Behind a notebook computer's keyboard the deck is open over 282 x 23 mm; this part closes that strip, carries two speakers and the power button, and leads two 2 mm display cables into the lid. Take x from the strip's middle, y forward from its rear wall and z down from the deck's top: ledges under the rear edge lie at z 1.5, and 12 mm wide catches in both end walls (y 10.5) and the rear wall (x 0) have lower edges at z 6.9. The keyboard's backplate, at z 5.04 along the front edge, must be held down; speakers of 40 x 20 mm sit at x ±100, y 10.5; a switch (1.6 N, 0.25 mm travel) has its top at x -3, y 14, z 11.9. The cables, already plugged in, rise through a 14.4 mm slot round x -21 and leave towards +x along the hinge axis, at y -7.5 and 5.45 mm above the deck, in an 18.5 mm gap of the lid. It must come off for service and be flame class V-0; 100,000 a year.

Clips, grilles, a button and a cable duct in one piece mean a moulding, and V-0 with some spring in it means PC-ABS. The plate is 281.6 x 22.7 x 1.5 mm. Three hooks, 8 mm wide and 1.2 thick at the root, bend 0.45 mm at 6 mm: 1.5 x 1.2 x 0.45 / 36 = 2.2% strain, acceptable for a few openings. Their barbs slope on the upper side too, so the cover lets go when prised at the notch in its rear edge. A rib under the front edge presses on the backplate.

The power button is a tongue 7.6 mm wide with 26 mm from button to root. Bending it 0.5 mm takes about 0.4 N, little beside the switch's 1.6 N, and its peg hangs 0.25 mm above the switch. The cable tower, 17 x 10 mm with 1.3 mm walls, is open below, with a 5.4 mm slot up one end, so it drops over cables that are already connected. Nine 1.5 mm slots lie over each speaker.

The model, in FreeCAD:

```python
"""Middle cover. Here y runs rearward and z up: the strip's rear wall lies at y 105, the deck's top at z 23."""

import math
import FreeCAD as App
import Part
from FreeCAD import Vector

DECK = 23
WALL = 1.5
CEILING = DECK - WALL
LEAST_DRAFT = 0.6
DRAFT = 1
KEY = 19
KEYS_X = 140
KEYS_Y = -26
TOP_ROW = 12
KEYS_REAR = KEYS_Y + 5 * KEY + TOP_ROW
WELL_X, WELL_REAR, BACKPLATE = KEYS_X + 1, 105, 0.4
STANDOFF = 10
SUPPORT_T = 0.76
COVER_Y, COVER_CATCH, COVER_HOOK = 94.5, 16.1, 8  # line of the speakers and end hooks, lower edge of the catches, width of the hooks
SPEAKERS = [(-100, COVER_Y), (100, COVER_Y)]
POWER, POWER_ARM = (-3, 91), 26
SWITCH_H = 4.3
SWITCH_PLAY = 0.25
BOARD_T = 1.2
MAIN_Z = 5.6
MAIN_TOP = MAIN_Z + BOARD_T
SUPPORT_Z = MAIN_TOP + STANDOFF
WELL_Z = SUPPORT_Z + SUPPORT_T
LID_T = 9.5
LID_GAP = 0.7
LID_SEAM = LID_T / 2
AXIS_Y, AXIS_Z = 112.5, DECK + LID_GAP + LID_SEAM
TOWER_X, TOWER_L, TOWER_W, TOWER_WALL, CABLE_WAY = -21, 17, 10, 1.3, 5.4  # on the middle cover: it leads the display cables along the axis


def pads(places, w, d, r=0):
    """Rectangles as thick as the deck, centred on each place, with corners of radius r."""
    parts = []
    for x, y in places:
        part = Part.makeBox(w, d, WALL, Vector(x - w / 2, y - d / 2, CEILING))
        if r:
            part = part.makeFillet(r, [e for e in part.Edges if e.BoundBox.ZLength > WALL / 2])
        parts.append(part)
    return Part.makeCompound(parts)


def drafted_block(base, w, d, height, draft):
    """A block centred on base that narrows away from it; a negative height points down."""
    h = abs(height)
    inset = h * math.tan(math.radians(draft))
    block = Part.makeWedge(
        -w / 2, 0, -d / 2, -d / 2 + inset, -w / 2 + inset,
        w / 2, h, d / 2, d / 2 - inset, w / 2 - inset,
    )
    return block.rotated(Vector(0, 0, 0), Vector(1, 0, 0), 90 if height > 0 else -90).translated(base)


def snap_hook(profile, width):
    """A hook of that side view, rooted at its first point; it narrows toward its tip."""
    root, tip = profile[0][1], min(z for _, z in profile)
    taper = drafted_block(Vector(0, 0, root), 10, width, tip - root, LEAST_DRAFT)
    outline = Part.makePolygon([Vector(x, -width, z) for x, z in profile + profile[:1]])
    return Part.Face(outline).extrude(Vector(0, 2 * width, 0)).common(taper)


def cable_tower(inset=0):
    top = AXIS_Z + LID_SEAM - inset
    tower = drafted_block(
        Vector(TOWER_X, AXIS_Y, DECK), TOWER_L - 2 * inset, TOWER_W - 2 * inset, top - DECK, DRAFT
    )
    edges = [e for e in tower.Edges if e.BoundBox.ZMin > top - 0.01 and e.BoundBox.YLength < 0.01]
    return tower.makeFillet(2.5 - inset, edges)


half, front, catch = WELL_X - 0.2, KEYS_REAR + 1.1, COVER_CATCH
cover = pads([(0, (front + WELL_REAR - 0.2) / 2)], 2 * half, WELL_REAR - 0.2 - front, 1)

# holds the keyboard down
rib = drafted_block(
    Vector(0, front + 0.65, CEILING), 2 * half - 6, 1.3, WELL_Z + BACKPLATE - CEILING, DRAFT
)
cover = cover.fuse(rib)

# sloped barbs let go when the cover is prised up
hook = snap_hook([(-1.4, CEILING), (-1.25, catch - 1.6), (-0.2, catch - 1.6), (0.45, catch - 0.75), (0.45, catch - 0.6), (-0.15, catch + 0.15), (-0.2, CEILING)], COVER_HOOK)
for x, y, angle in [(-WELL_X, COVER_Y, 180), (WELL_X, COVER_Y, 0), (0, WELL_REAR, 90)]:
    cover = cover.fuse(hook.rotated(Vector(0, 0, 0), Vector(0, 0, 1), angle).translated(Vector(x, y, 0)))

cover = cover.cut(pads([(half - 6, WELL_REAR)], 7, 3, 1))  # notch to prise it

# the cable tower, the tab that joins it to the plate through the deck's slot, and the cables' way out
tab = pads([(TOWER_X, AXIS_Y - TOWER_W / 2 + TOWER_WALL - 2.5)], TOWER_L - 2 * TOWER_WALL - 0.4, 5)
way_top = AXIS_Z + 2.2
flare = (way_top - DECK) * math.tan(math.radians(DRAFT))
way_x = TOWER_X + TOWER_L / 2 - 2.5
way = Part.Face(Part.makePolygon([
    Vector(way_x, AXIS_Y - CABLE_WAY / 2 - flare, DECK),
    Vector(way_x, AXIS_Y + CABLE_WAY / 2 + flare, DECK),
    Vector(way_x, AXIS_Y + CABLE_WAY / 2, way_top),
    Vector(way_x, AXIS_Y - CABLE_WAY / 2, way_top),
    Vector(way_x, AXIS_Y - CABLE_WAY / 2 - flare, DECK),
])).extrude(Vector(3, 0, 0))
cover = cover.multiFuse([cable_tower(), tab]).cut(cable_tower(TOWER_WALL)).cut(way)

cover = cover.cut(pads([(x + 3.5 * k, y) for x, y in SPEAKERS for k in range(-4, 5)], 1.5, 13, 0.7))

# the power button is a tongue
middle = (POWER[0] + POWER_ARM, POWER[1])
slit = (
    pads([middle], 2 * POWER_ARM + 10, 10, 1.5)
    .cut(pads([middle], 2 * POWER_ARM + 7.6, 7.6, 1))
    .cut(pads([(middle[0] + POWER_ARM, middle[1])], 2 * POWER_ARM, 12))
)
pin_h = CEILING - (MAIN_TOP + SWITCH_H + SWITCH_PLAY)
pin = Part.makeCone(
    2.4 / 2,
    2.4 / 2 - pin_h * math.tan(math.radians(DRAFT)),
    pin_h,
    Vector(*POWER, CEILING),
    Vector(0, 0, -1),
)
cover = cover.cut(slit).fuse(pin)

result = cover.removeSplitter()
Part.show(result)
```
